A sprung pin locks the sliding ankle rollers of an inversion table, and the user lifts it 6.5 mm to free them. Heights are from the outer face of the fixed socket: below it are the socket's 2.5 mm wall with an 8.5 mm hole, the slide's wall from 3 to 5 mm down with 9 mm holes, and a coil spring from 11 mm down; above it is a housing bored 13 mm up to 9.5 mm, where a step ends the lift, then 11.5 mm up to 27 mm and 8.3 mm up to 30 mm, and a pull stem tapped M8 begins at 31 mm. A compression spring of 11 mm outside diameter, seated at 27 mm, pushes the pin down; take the opening force as the user's whole 1335 N, held at 1.5 times, for 20,000 a year indoors.

The slide tries to shear the pin between two walls 0.5 mm apart. An 8 mm pin sees 2003 N / 50 mm² = 40 MPa at 1.5 times the load, so the diameter suits the holes and the M8 thread more than the stress.

It reaches 8 mm below the socket's face, 3 mm past the slide's wall and still 3 mm short of the coil spring. Lifted 6.5 mm, the tip clears the slide by 1.5 mm but stays in the socket's hole, so it cannot wander. A 0.3 mm chamfer leads it into the next hole.

A collar 12.5 mm across and 3 mm thick takes the spring's push, rests on the socket when locked and meets the housing's step when lifted. The top 11 mm is threaded M8 for the pull stem.

I make it from 23MnB4 bolt steel, cold headed or turned, with a rolled thread and zinc plating. The collar needs only about 7 mm of wire, a short upset.

The part in OpenSCAD (millimetres):

```openscad
// Ankle pin.

$fn = 96;

PIN_D = 8;
COLLAR_D = 12.5;
COLLAR_T = 3;
PIN_THREAD = 11;
ANKLE_LOCK_TIP = 8;
ANKLE_LOCK_CHAMFER = 0.3;
ANKLE_LOCK_TOP = 30;

tip = ANKLE_LOCK_TIP;
end = ANKLE_LOCK_TOP + 1 + PIN_THREAD;

// Round pin standing on z = 0, chamfered at its lower end
module pin(d, h, chamfer) {
    rotate_extrude()
        polygon([
            [0, 0],
            [d / 2 - chamfer, 0],
            [d / 2, chamfer],
            [d / 2, h],
            [0, h]
        ]);
}

union() {
    translate([0, 0, -tip])
        pin(PIN_D, tip + end, ANKLE_LOCK_CHAMFER);
    cylinder(d = COLLAR_D, h = COLLAR_T);
}
```
